On a small lunar catapult, a sheet-metal bucket of rovers rides on two sprung wire arms. Design the piece that joins the right arm to the bucket. Datum: hinge axis; x to the right from the middle, y along the bucket floor, z toward its mouth.

- Arm: 3.6 mm wire at x = 27, through y 62, z 22.5, rising 5°. From y 86.7 it bends inward on an 8 mm radius, and crosses to the other arm at y 94.7.
- A cross bar's end face at x = 25.2 presses on the arm. It has two M2.5 threads at y 62, z 22.5 ± 4.4.
- Bucket underside: z 29.5 from y 69.8 to 130.2, then 45° slopes upward at both ends. Its 2.7 mm screw holes lie at x = 28: at y 121, 9 mm up the near slope and 15 mm up the far one.
- Hooks stand 1.8 mm out of the far slope, along y, near its foot, up to x = 25.5.
- A support foot bolts on at x = 30.5, y 46.5 and 54.5, z 15.3, and brings 140 N.
- Arm torque 6.25 N m. Two a year.

The job is to grip a round wire and hold up thin sheet, so I mill one 5 mm plate of 7075-T6, then tumble and anodise it.

The groove is 3.7 mm wide and 3.3 mm deep. The 3.6 mm wire therefore stands 0.3 mm proud, and the cross bar clamps the wire before it can touch the rail. A 1.7 mm web stays behind the groove. Two 2.7 mm holes pass the cross bar's screws on either side of the wire.

The top edge follows the bucket floor. A horn runs up each slope, so the sheet is held on three faces and its slopes cannot fold outward under load. A slot cut into the foot of the far horn clears the bend and the hooks.

All bucket screws enter the middle of the plate's edge. The foot's two M2.5 threads go through the side. Where two edges of the profile meet in an inside corner, it has a 2.2 mm radius for the cutter. Only the shallow corner at y 46, z 25, which turns by 15°, is drawn sharp; the cutter leaves 0.02 mm there.

The part in build123d (millimetres):

```python
"""Right rail. y and z run from the hinge axis; x = 0 is the rail's inner face, 25.5 mm to the right of the middle. A horn carries each slope of the bucket; the upper one, on the far slope, also takes the loads of the hooks."""

import math
from build123d import *

SIDES = (1, -1)  # both ways along an axis; of the slopes, far and near
CLEAR = {2: 2.2, 2.5: 2.7, 3: 3.2, 4: 4.5}  # clearance holes
PITCH = {2: 0.4, 2.5: 0.45, 3: 0.5, 4: 0.7, 5: 0.5, 6: 1, 8: 0.75}
BLIND_M25 = (2.5, 5.3, 6.2)
SMALL_CORNER_R = 2.2
WIRE_D = 3.6
COIL_R = 17
ARM_L = 96.5
ARM_ANGLE = 50
HEAD_TILT = 45
RAIL_T, GROOVE_W, CLAMP_GAP = 5, 3.7, 0.3
RAIL_SCREW_Y, FACET_SCREW_AT, UPPER_SCREW_AT = 121, 9, 15  # in the bucket's floor, and up its two slopes
RAIL_HORN_T, RAIL_HORN_TIP, RAIL_RELIEF_W, RAIL_RELIEF_L = 6, 3.5, 4, 9.5
RAIL_UNDERSIDE = [(57, 30), (46, 25), (40, 24), (40, 16), (43, 12.5), (64, 12.5), (71, 20.3), (98, 21.5), (103, 25), (132, 23)]
YOKE_Y = 62
YOKE_SCREW = 4.4
STUB_Y = 50.5
STUB_SCREW_Z = 15.3
STUB_SCREW_Y = 4
SHEET_T = 0.5
BUCKET_Y = 100
BUCKET_FLOOR_Z = 30
FLOOR_HALF = 30


def polar(r, angle):
    return r * math.cos(math.radians(angle)), r * math.sin(math.radians(angle))


def along(table, x):
    """The straight-line value of a table of pairs."""
    (x0, y0), (x1, y1) = next((pair for pair in zip(table, table[1:]) if x <= pair[1][0]), table[-2:])
    return y0 + (y1 - y0) * (x - x0) / (x1 - x0)


def arm_point(s, angle=ARM_ANGLE - HEAD_TILT):
    """The arm's centre line, s from where it leaves the coil."""
    return Vector(polar(COIL_R, angle + 90)) + Vector(polar(s, angle))


YOKE_Z = along([tuple(arm_point(s))[:2] for s in (0, ARM_L)], YOKE_Y)
FACET_FOOT = Vector(BUCKET_Y - FLOOR_HALF - SHEET_T * math.tan(math.pi / 8), BUCKET_FLOOR_Z - SHEET_T)
UPPER_FOOT = Vector(2 * BUCKET_Y - FACET_FOOT.X, FACET_FOOT.Y)
FACET_SCREW, UPPER_SCREW = FACET_FOOT + Vector(polar(FACET_SCREW_AT, 135)), UPPER_FOOT + Vector(polar(UPPER_SCREW_AT, 45))
SLOPE_SCREWS = {side: Pos(0, at.X, at.Y) * Rot(45 * side, 0, 0) for side, at in zip(SIDES, (UPPER_SCREW, FACET_SCREW))}  # on the bucket's outside


def outline(points, radius=0):
    """A face through corner points, all rounded alike."""
    face = Face(Wire.make_polygon([Vector(p) for p in points]))
    face = face.fillet_2d(radius, face.vertices()) if radius else face
    return face if face.normal_at().Z > 0 else -face


def hollow_corners(sketch):
    """The sharp corners of a sketch that a cutter must leave round."""
    found = []
    for face in sketch.faces():
        for v in face.vertices():
            around = [face.is_inside(Vector(v) + Vector(polar(0.05, a + 1))) for a in range(0, 360, 15)]
            found += [v] * (sum(around) > 13)
    return found


def turned(*profile):
    """A half section, as radius and height, ready to revolve about Z."""
    return Plane.XZ * outline(profile)


def tapped(d, thread, drilled):
    """The room of a blind tapped hole, from z = 0 down."""
    core = (d - PITCH[d]) / 2
    return Solid.revolve(turned((0, 0), (d / 2, 0), (d / 2, -thread), (core, -thread), (core, -drilled), (0, -drilled - 0.6 * core)), 360, Axis.Z)


horn = FACET_SCREW + Vector(polar(RAIL_HORN_TIP, 135))
upper_horn = UPPER_SCREW + Vector(polar(RAIL_HORN_TIP, 45))
side_view = [*RAIL_UNDERSIDE, upper_horn + Vector(polar(RAIL_HORN_T, -45)), upper_horn, UPPER_FOOT, FACET_FOOT, horn, horn + Vector(polar(RAIL_HORN_T, 225))]
with BuildPart() as rail:
    with BuildSketch(Plane.YZ) as side:
        add(outline(side_view))
        with Locations(FACET_FOOT):  # relief for the bucket's bend
            Circle(1.6, mode=Mode.SUBTRACT)
        with Locations(UPPER_FOOT + Vector(polar(RAIL_RELIEF_L / 2, 45))):  # and for the upper bend and the hooks
            SlotCenterToCenter(RAIL_RELIEF_L, RAIL_RELIEF_W, rotation=45, mode=Mode.SUBTRACT)
        fillet(hollow_corners(side.sketch_local), SMALL_CORNER_R)
    extrude(amount=RAIL_T)
    with BuildSketch(Plane.YZ):  # the arm's groove
        with Locations(arm_point(ARM_L / 2)):
            SlotOverall(ARM_L, GROOVE_W, rotation=ARM_ANGLE - HEAD_TILT)
    extrude(amount=WIRE_D - CLAMP_GAP, mode=Mode.SUBTRACT)
    with BuildSketch(Plane.YZ):
        with Locations(*[(YOKE_Y, YOKE_Z + side * YOKE_SCREW) for side in SIDES]):
            Circle(CLEAR[2.5] / 2)
        with Locations(*[(STUB_Y + side * STUB_SCREW_Y, STUB_SCREW_Z) for side in SIDES]):
            Circle(2.5 / 2)  # M2.5
    extrude(amount=RAIL_T, mode=Mode.SUBTRACT)
    with Locations((RAIL_T / 2, RAIL_SCREW_Y, FACET_FOOT.Y), Pos(RAIL_T / 2, 0, 0) * SLOPE_SCREWS[1]):
        Hole(2.5 / 2)  # M2.5
    with Locations(Pos(RAIL_T / 2, 0, 0) * SLOPE_SCREWS[-1]):
        add(tapped(*BLIND_M25), mode=Mode.SUBTRACT)

result = rail.part
```
